This shaft carries a robot's forearm and lets it roll, with cables through a 48 mm bore.

x runs forward along the shaft from the elbow axis.
- Forearm: joint face at x = 200, pilot bore 100 mm, 8 deep; twelve M10 threads on a circle of 134, the first at 15°; an 8 mm dowel at radius 67, 0°.
- Front taper roller bearing: 100 x 150 x 32, from x = 136 to 168, pushed forward against the shaft.
- Lip seal for a 160 mm track: x = 185 to 195.
- A steel tail meets the rear end at x = −75, with a 55.94 mm pilot, 4 long. Ten M8 screws, first at 18°, and five 8 mm pins, first at 0°, share a circle of 70.

The housing's bore is at least 110 mm behind the bearing, 150 from there to x = 170, then 166. Bending at the front bearing is 3,150 N m, with peaks of 7,900. Roll torque peaks at 1,300 N m. 1,000 per year.

The piece goes from a 160 mm flange down to a 90 mm barrel. From bar, most of the steel would become chips. I cast it in ductile iron, upright round a core, turn it all over, and grind the bearing's seat and the seal's track.

The barrel turns in the 110 mm bore with 10 mm to spare all round. Its section modulus, 90 over 48 mm, is 65,800 mm³. Next to the front bearing that gives 48 MPa steady and 120 at peak. Left sharp, the inside corners at the two ends of the bearing's seat, x = 132 and 168, and at the root of the flange, x = 172, would more than treble the stress: cracks would start there, and the forearm hangs on all three. So the corner at 132 has a radius of 3 mm, which holds the rise there to about double, and the one at 168 a radius of 1.5, which clears the bearing's own 2 mm corner. The one at 172 has 1.5 mm too: the recesses for the screw heads start 2 mm further out.

The seat is 100.012 mm, a light press fit. A 112 mm shoulder at x = 168 takes the bearing's thrust. From x = 172 to 200 the flange is 160 mm across and serves as the seal's track. The twelve M10 heads sink 13 mm into its rear face, so the track stays whole. A 99.94 mm spigot centres the forearm.

At the rear end there is a 56 mm recess, 5 deep, with ten M8 threads, 19 deep, and five pin holes. The pins carry the roll torque: 1,300 / (5 x 0.035) = 7.4 kN each.

The model, in CadQuery:

```python
"""Hollow shaft; z here is the x of the text above."""

import math
import cadquery as cq

THREAD_PITCH = {3: 0.5, 4: 0.7, 5: 0.8, 6: 1, 8: 1.25, 10: 1.5, 12: 1.75, 16: 2, 20: 2.5, 24: 3}
TAP_DRILL = {3: 2.5, 4: 3.3, 5: 4.2, 6: 5, 8: 6.8, 10: 8.5, 12: 10.2, 16: 14, 20: 17.5, 24: 21}
CLEARANCE = {3: 3.4, 4: 4.5, 5: 5.5, 6: 6.6, 8: 9, 10: 11, 12: 13.5, 16: 17.5, 24: 30}
COUNTERBORE = {4: 8, 5: 10, 6: 11, 8: 15, 10: 18, 12: 20}
PLAY = 0.06  # comes off every pilot
FIRM = 0.012  # goes on a shaft under a bearing, and comes off the bore round it


def polar(radius, angle, centre=(0, 0)):
    return centre[0] + radius * math.cos(math.radians(angle)), centre[1] + radius * math.sin(math.radians(angle))


def ring(circle, count, phase=0.5):
    """Evenly spaced spots on a circle of that diameter; phase in pitches."""
    return [polar(circle / 2, 360 * (k + phase) / count) for k in range(count)]


FRONT_BEARING = (100, 150, 32)
FRONT_SEAL = (160, 185, 10)
FRONT_BEARING_X = 136
FORE_ROOT = 200
FORE_PILOT = 100
ROOT_SCREWS = ring(134, 12)
ROOT_DOWEL = (67, 0)
SHAFT_END = -75
SHAFT_BORE = 48
SHAFT_PILOT = 56
SHAFT_SCREWS = ring(70, 10)
SHAFT_DOWELS = (8, ring(70, 5, 0))  # carry the torque from tail to shaft


def drilled_depth(size, depth):
    return depth + 3 * THREAD_PITCH[size]


def pointed(d, depth):
    """A blind hole that ends in the drill's point."""
    return (
        cq.Workplane("XZ")
        .polyline([(0, 0), (d / 2, 0), (d / 2, depth), (0, depth + 0.3 * d)])
        .close()
        .revolve(360, (0, 0, 0), (0, 1, 0))
    )


SHAFT_SHOULDER = FRONT_BEARING_X + FRONT_BEARING[2]
FLANGE_BACK, SHAFT_SUNK = SHAFT_SHOULDER + 4, 13
SEAT_START = FRONT_BEARING_X - 4
SEAT_R = (FRONT_BEARING[0] + FIRM) / 2
FLANGE_R = FRONT_SEAL[0] / 2
PILOT_R = (FORE_PILOT - PLAY) / 2
BORE_R = SHAFT_BORE / 2
TAIL_R = SHAFT_PILOT / 2

# up the outside, and back down the bore; square outside corners chamfered by 1
hollow = (
    cq.Workplane("XZ")
    .moveTo(44, SHAFT_END)
    .lineTo(45, SHAFT_END + 1)
    # behind the bearing's seat
    .lineTo(45, SEAT_START - 3)
    .tangentArcPoint((3, 3))
    .lineTo(SEAT_R - 1, SEAT_START)
    .lineTo(SEAT_R, SEAT_START + 1)
    # at its shoulder
    .lineTo(SEAT_R, SHAFT_SHOULDER - 1.5)
    .tangentArcPoint((1.5, 1.5))
    .lineTo(55, SHAFT_SHOULDER)
    .lineTo(56, SHAFT_SHOULDER + 1)
    # at the root of the flange
    .lineTo(56, FLANGE_BACK - 1.5)
    .tangentArcPoint((1.5, 1.5))
    .lineTo(FLANGE_R - 1, FLANGE_BACK)
    .lineTo(FLANGE_R, FLANGE_BACK + 1)
    .lineTo(FLANGE_R, FORE_ROOT - 1)
    .lineTo(FLANGE_R - 1, FORE_ROOT)
    .lineTo(PILOT_R, FORE_ROOT)
    .lineTo(PILOT_R, FORE_ROOT + 5)
    .lineTo(PILOT_R - 1, FORE_ROOT + 6)
    .lineTo(BORE_R + 1, FORE_ROOT + 6)
    .lineTo(BORE_R, FORE_ROOT + 5)
    .lineTo(BORE_R, SHAFT_END + 6)
    .lineTo(BORE_R + 1, SHAFT_END + 5)
    .lineTo(TAIL_R, SHAFT_END + 5)
    .lineTo(TAIL_R, SHAFT_END + 1)
    .lineTo(TAIL_R + 1, SHAFT_END)
    .close()
    .revolve(360, (0, 0, 0), (0, 1, 0))
)

SHAFT_FLANGE = cq.Workplane(cq.Plane((0, 0, FLANGE_BACK), (1, 0, 0), (0, 0, -1)))
FORE_FACE = cq.Workplane("XY", origin=(0, 0, FORE_ROOT))
TAIL_FACE = cq.Workplane(cq.Plane((0, 0, SHAFT_END), (1, 0, 0), (0, 0, -1)))

hollow = (
    hollow.copyWorkplane(SHAFT_FLANGE)
    .pushPoints(ROOT_SCREWS)
    .cboreHole(CLEARANCE[10], COUNTERBORE[10], SHAFT_SUNK, 40)
)
hollow = hollow.copyWorkplane(FORE_FACE).pushPoints([ROOT_DOWEL]).hole(8, 10)

# blind tapped holes with the tap drill's run-on
hollow = (
    hollow.copyWorkplane(TAIL_FACE)
    .pushPoints(SHAFT_SCREWS)
    .cboreHole(TAP_DRILL[8], 8, 19, drilled_depth(8, 19))
)

# a dowel reaches one diameter into each of its two pieces
dowel, spots = SHAFT_DOWELS
dowel_hole = pointed(dowel, dowel + 1)
for x, y in spots:
    hollow = hollow.cut(dowel_hole.translate((x, y, SHAFT_END)))

result = hollow
```
